- Needed: an electrical bridge between the underside of a module housing and the steel panel round its mouth, to stop leakage at 10 GHz.
- Datum: x from the mouth, y from the housing's middle, heights measured down from the housing's nickel-plated floor.
- Free floor area: y ±3.97, between two moving latches. Folded tabs start at x 5.5.
- The panel's edge lies 0.4 mm below the floor, from x 3.0 to 3.8. It slides on from the mouth during assembly and may come off again for service.
- Indoors, 0 to 55 °C, no steady motion.
- 4,000 a year.

A gap of 0.4 mm leaves room only for foil. I take 0.05 mm stainless 301, full hard, which stays springy, and nickel plate it for solder and contact. It is cut and formed in a progressive die.

A band 1 mm wide and 7.7 mm long is soldered along the mouth, inside the 7.94 mm between the latches. Three fingers, each 2.2 mm wide with 0.55 mm between them, trail back from it. They slope out to a crest at x 3.2, turn slightly back towards the floor and end at x 4.0, 0.2 mm behind the panel. The panel therefore rides up them without catching a tip, in both directions, and they end short of the folded tabs.

The crest stands 0.55 mm off the floor. At 0.41 mm it would make bare contact across the 0.4 mm gap, a press of 0.01 mm, and a tolerance of 0.1 mm between panel and housing would open it. The panel presses the crest back by 0.05 mm at the widest gap, 0.5 mm, and by 0.25 mm at the narrowest, 0.3 mm. The tip swings further than the crest, so the fingers end at x 4.0, with the tip 0.45 mm clear of the floor: at the narrowest gap it moves 0.25 × (1 + 1.5 × 0.8 / 2.1) = 0.39 mm and doesn't strike. At x 4.6 it would move 0.50 mm and strike. Over the 2.1 mm from root to crest that press bends the foil to 3 × 193,000 × 0.05 × 0.25 / (2 × 2.1²) = 820 MPa, 85% of the yield of full-hard 301 (965 MPa), so the foil is ordered full hard. The first samples still need a contact check.

CAD program (FreeCAD, mm):

```python
"""Floor fingers. Lies under the floor, between the two latches. z runs up, and the floor's underside is at z = 0.25."""

import math

import FreeCAD as App
import Part
from FreeCAD import Vector

STANDOFF = 0.25
FOIL, BAND_W, FINGER_CREST, FINGER_TIP, FINGER_W, FINGER_PITCH, FINGER_R = 0.05, 1, 3.2, 4, 2.2, 2.75, 0.5  # full-hard 301
PANEL_GAP, PRESS, TIP_GAP = 0.4, 0.15, 0.45  # the gap varies by 0.1; the tip then swings up to 0.39 towards the floor
FLOOR_FINGERS = [k * FINGER_PITCH for k in (-1, 0, 1)]


def bent(points, t, r):
    """Section, in the x, z plane, of a strip of thickness t along a middle line, with inside bend radius r."""
    points = [Vector(x, 0, z) for x, z in points]
    runs = [(b - a).normalize() for a, b in zip(points, points[1:])]
    normals = [Vector(-d.z, 0, d.x) for d in runs]

    # each side of the strip: its start, the start, middle and end of every bend, its end
    sides = []
    for h in (t / 2, -t / 2):
        side = [points[0] + normals[0] * h]
        for i, corner in enumerate(points[1:-1]):
            half = runs[i].getAngle(runs[i + 1]) / 2
            reach = (r + t / 2) * math.tan(half)
            bulge = math.copysign((r + t / 2) * (1 / math.cos(half) - 1), runs[i + 1].dot(normals[i]))
            middle = (normals[i] + normals[i + 1]).normalize()
            side.append(corner - runs[i] * reach + normals[i] * h)
            side.append(corner + middle * (bulge + h))
            side.append(corner + runs[i + 1] * reach + normals[i + 1] * h)
        side.append(points[-1] + normals[-1] * h)
        sides.append(side)

    there, back = sides[0], sides[1][::-1]
    edges = []
    for side, following in ((there, back), (back, there)):
        edges.append(Part.LineSegment(side[0], side[1]).toShape())
        for i in range(1, len(side) - 1, 3):
            edges.append(Part.Arc(side[i], side[i + 1], side[i + 2]).toShape())
            edges.append(Part.LineSegment(side[i + 2], side[i + 3]).toShape())
        edges.append(Part.LineSegment(side[-1], following[0]).toShape())
    return Part.Face(Part.Wire(edges))


def finger_line():
    """Middle line of a finger: x, and distance from the floor's underside."""
    # the crest's bend rounds off the extra 0.004
    return [(0, FOIL / 2), (BAND_W + 0.1, FOIL / 2), (FINGER_CREST, PANEL_GAP + PRESS - FOIL / 2 + 0.004),
            (FINGER_TIP, TIP_GAP + FOIL / 2)]


def finger(skin, out):
    """A finger at y = 0, standing out from the floor's underside at z = skin; out is -1 for down."""
    line = [(x, skin + out * h) for x, h in finger_line()]
    section = bent(line, FOIL, FINGER_R).translated(Vector(0, -FINGER_W / 2, 0))
    return section.extrude(Vector(0, FINGER_W, 0))


comb_l = 2 * FINGER_PITCH + FINGER_W
comb = Part.makeBox(BAND_W, comb_l, FOIL, Vector(0, -comb_l / 2, STANDOFF - FOIL))
comb = comb.multiFuse([finger(STANDOFF, -1).translated(Vector(0, y, 0)) for y in FLOOR_FINGERS])

result = comb.removeSplitter()
Part.show(result)
```
